The grip steers a camera dolly, and often pushes it, by a wheel on top of an upright rod. The lift's handset hangs under the same wheel.

- Rod: 35 mm diameter, flat top, with two M6 threads 9 mm each side of its axis, on the line to the handset's centre.
- Handset: a case 170 × 50 mm in plan. Its top lies against the wheel's underside, its centre 68 mm from the rod's axis and its long side square to that line. It has two M6 threads, 100 mm apart along its length.
- Steering torque: 20 N·m, with no more than 100 N from each of two hands.
- Pushing: 200 N at the rim.
- Maximum radius from the rod: 190 mm.
- Comfortable with or without gloves; nothing sharp on top.
- 40 a year.

Two hands at 100 N need a grip radius of at least 100 mm. A 272 mm wheel with a 24 mm rim puts the hands at 124 mm: 20 / (2 × 0.124) = 81 N each. It stays well inside the 190 mm limit.

The wheel is milled from 20 mm 6061 plate, which gives rim, spokes and mounts in one piece. The rim's outer edges are rounded 8 mm for the palm. Its inner edges, where the fingers close, and the edges of the spokes would be uncomfortable if left square, and sharp on top, so all edges of the windows are rounded 3 mm, above and below.

The spokes form an H. Two 22 mm bars cross the wheel 68 mm each side of the rod, and a 48 mm web joins them through the middle. One bar lies exactly over the handset and takes its two screws; the other balances the wheel for the hand.

Underneath, a 35.1 mm recess, 6 mm deep, fits over the rod and takes the side push off the screws. All four M6 screws are countersunk, so no head stands proud of the top.

The part in FreeCAD (millimetres):

```python
"""Steering wheel."""

import math

import FreeCAD as App
import Part
from FreeCAD import Vector

ROD_D = 35
STEER_D = 272
STEER_T = 20
STEER_RIM = 24
HANDSET_Y = -68
HANDSET_BOLTS = (-50, 50)
CLEAR = {3: 3.4, 4: 4.5, 5: 5.5, 6: 6.6, 8: 9, 10: 11}
UP = Vector(0, 0, 1)
DOWN = Vector(0, 0, -1)
BOTH = (-1, 1)

WINDOW_R = STEER_D / 2 - STEER_RIM
CORNER_R = 9


def rim_corner(x_side, y):
    """Centre of a corner arc that touches the rim, and the way to the rim."""
    reach = WINDOW_R - CORNER_R
    centre = Vector(x_side * math.sqrt(reach**2 - y**2), y, 0)
    return centre, centre * (1 / reach)


def window(corners, rim_middle):
    """A window from its corners (centre, way in, way out), closed by the rim's arc."""
    edges = []
    last = None
    for centre, way_in, way_out in corners:
        start = centre + way_in * CORNER_R
        end = centre + way_out * CORNER_R
        middle = centre + (way_in + way_out).normalize() * CORNER_R
        if last is None:
            first = start
        else:
            edges.append(Part.LineSegment(last, start).toShape())
        edges.append(Part.Arc(start, middle, end).toShape())
        last = end
    edges.append(Part.Arc(last, rim_middle, first).toShape())
    return Part.Face(Part.Wire(edges)).extrude(UP * STEER_T)


def countersunk(points, m, through, way=DOWN):
    tools = []
    for p in points:
        tools.append(Part.makeCylinder(CLEAR[m] / 2, through, p, way))
        tools.append(Part.makeCone(1.12 * m, m / 2, 0.62 * m, p, way))
    return tools


left, right = Vector(-1, 0, 0), Vector(1, 0, 0)
front, back = Vector(0, -1, 0), Vector(0, 1, 0)

# window between the handset bar and the rim
y = -HANDSET_Y + 22 / 2 + CORNER_R
c1, w1 = rim_corner(-1, y)
c2, w2 = rim_corner(1, y)
end_window = window([(c1, w1, front), (c2, front, w2)], Vector(0, WINDOW_R, 0))

# window beside the middle bar
x = 48 / 2 + CORNER_R
y = -HANDSET_Y - 22 / 2 - CORNER_R
c1, w1 = rim_corner(1, y)
c2, w2 = rim_corner(1, -y)
side_window = window(
    [
        (c1, w1, back),
        (Vector(x, y, 0), back, left),
        (Vector(x, -y, 0), left, front),
        (c2, front, w2),
    ],
    Vector(WINDOW_R, 0, 0),
)

wheel = Part.makeCylinder(STEER_D / 2, STEER_T)
wheel = wheel.makeFillet(8, [e for e in wheel.Edges if isinstance(e.Curve, Part.Circle)])
for w in (end_window, side_window):
    wheel = wheel.cut(w)
    wheel = wheel.cut(w.rotated(Vector(0, 0, 0), UP, 180))

# the windows' edges, above and below
window_edges = [
    e
    for e in wheel.Edges
    if e.BoundBox.ZLength < 1
    and all(math.hypot(v.X, v.Y) < WINDOW_R + 1 for v in e.Vertexes)
]
wheel = wheel.makeFillet(3, window_edges)

wheel = wheel.cut(Part.makeCylinder((ROD_D + 0.1) / 2, 6))
screws = [Vector(0, side * 9, STEER_T) for side in BOTH]
screws += [Vector(x, HANDSET_Y, STEER_T) for x in HANDSET_BOLTS]
for tool in countersunk(screws, 6, STEER_T):
    wheel = wheel.cut(tool)

result = wheel
Part.show(result)
```
